Behind the door opening of a motor cabinet there has to be a ledge that carries the door's seal and gives the latch something to pull on.

- The opening is L-shaped, in a 1.5 mm steel sheet. From its lower front corner, in mm (rearward, up), it runs through (0, 0), (210, 0), (210, 127), (391, 127), (391, 192) and (0, 192).
- The seal is glued foam, about 7 mm wide. Its seat must lie 13.5 mm behind the sheet's back, all round the opening.
- The latch's tongue, 5 mm thick and 16 mm wide, hooks behind the ledge at the front edge, 131 mm up. It comes from inside the opening and ends 0.5 mm short of that edge.
- A motor begins 25 mm behind the sheet's back.
- No water may pass between the sheet and the seal.
- 50 a year.

A folded pan with its middle cut out gives the ledge and its walls in one piece. It is laser-cut from 1.2 mm DC01 and welded to the back of the sheet, with the seams sealed.

The walls stand just outside the opening, with their inner faces in line with its edge, so the door has the full width. The pan is 14.7 mm deep: 13.5 to the seal's seat and 1.2 for the ledge itself. That leaves about 10 mm to the motor, room for the 5 mm tongue.

The ledge reaches 8 mm into the opening. The seal sits on it past the bend's inside radius of 1.2 mm, and the tongue overlaps it by 7.5 mm.

At the inside corner of the L, two walls would unfold into the same metal. One of them therefore stops 16.5 mm short. Left at that, there would be a hole 14 mm wide and as deep as the pan, too wide for a weld bead to close, and water would get past the seal there. So a flat filler of the same 1.2 mm sheet, 15.3 x 14.7 mm, stands in line with the short wall and is welded in all round from behind; the weld also fills the 1.2 mm between it and the ledge. The other corners are welded shut.

The model, in CadQuery:

```python
"""Left rear jamb.

The origin is the middle of the opening, 195.5 mm rearward and 96 mm up from its lower front corner. x runs rearward, y up and z outward to the sheet; the ledge's back lies on z = 0. OPENING is in the whole machine's coordinates.
"""

import math
import cadquery as cq

HOUSING_HALF = 95
SKIN = 1.2
FACE_T = 1.5
DOOR_DEPTH = 10.5
GASKET_T, GASKET_SQUEEZE = 6, 1.5  # soft foam
GASKET_U = HOUSING_HALF - DOOR_DEPTH + GASKET_SQUEEZE - GASKET_T
OPENING = [(-19, 367), (191, 367), (191, 494), (372, 494), (372, 559), (-19, 559)]
JAMB_LIP, JAMB_SLIT, PAN_SEAM = 8, 16.5, 0.15
CAM_U = GASKET_U - SKIN


def shifted(points, by):
    """A square-cornered outline, moved to its left."""
    steps = list(zip(points, points[1:] + points[:1]))
    lefts = [((a[1] - b[1]) / math.dist(a, b), (b[0] - a[0]) / math.dist(a, b)) for a, b in steps]
    return [(p[0] + by * (m[0] + n[0]), p[1] + by * (m[1] + n[1])) for p, m, n in zip(points, lefts[-1:] + lefts[:-1], lefts)]


def turns(points):
    """1 for each left turn along a line of points, -1 for each right turn."""
    return [1 if (b[0] - a[0]) * (c[1] - b[1]) > (b[1] - a[1]) * (c[0] - b[0]) else -1 for a, b, c in zip(points, points[1:], points[2:])]


OPENING_AT = [(min(values) + max(values)) / 2 for values in zip(*OPENING)]
t, depth, slit = SKIN, HOUSING_HALF - FACE_T - CAM_U, JAMB_SLIT

opening = [(x - OPENING_AT[0], y - OPENING_AT[1]) for x, y in OPENING]
corners = shifted(opening, t)  # where the bends begin

# The lip behind a door
window = cq.Workplane("XY").polyline(shifted(opening, JAMB_LIP)).close().extrude(t).edges("|Z").fillet(1)
sheet = cq.Workplane("XY").polyline(corners).close().extrude(t).cut(window)

# For each flange: the span of its bend and of its straight part, which closes the corners
ways = turns(corners[-1:] + corners + corners[:1])
for a, b, first, last in zip(corners, corners[1:] + corners[:1], ways, ways[1:] + ways[:1]):
    bend = (slit * (first < 0), math.dist(a, b) - 2 * t * (last < 0))
    straight = (bend[0] - (t - PAN_SEAM) * (first > 0), bend[1] + (t - PAN_SEAM) * (last > 0))

    # x inward, y outward to the sheet, normal along the bend
    dx, dy = b[0] - a[0], b[1] - a[1]
    section = cq.Workplane(cq.Plane(origin=(*a, 0), xDir=(-dy, dx, 0), normal=(dx, dy, 0)))

    sheet = sheet.union(
        section.workplane(offset=bend[0])
        .moveTo(-2 * t, depth)
        .lineTo(-2 * t, 2 * t)
        .radiusArc((0, 0), -2 * t)
        .lineTo(t, 0)
        .lineTo(t, t)
        .lineTo(0, t)
        .radiusArc((-t, 2 * t), t)
        .lineTo(-t, depth)
        .close()
        .extrude(bend[1] - bend[0])
    )
    sheet = sheet.union(
        section.workplane(offset=straight[0])
        .moveTo(-1.5 * t, depth / 2 + t)
        .rect(t, depth - 2 * t)
        .extrude(straight[1] - straight[0])
    )
    if bend[0]:  # the filler beside the short wall, cut separately and welded in; the weld is not drawn
        sheet = sheet.union(
            section.workplane(offset=t)
            .moveTo(-1.5 * t, depth / 2)
            .rect(t, depth)
            .extrude(bend[0] - t)
        )

result = sheet
```
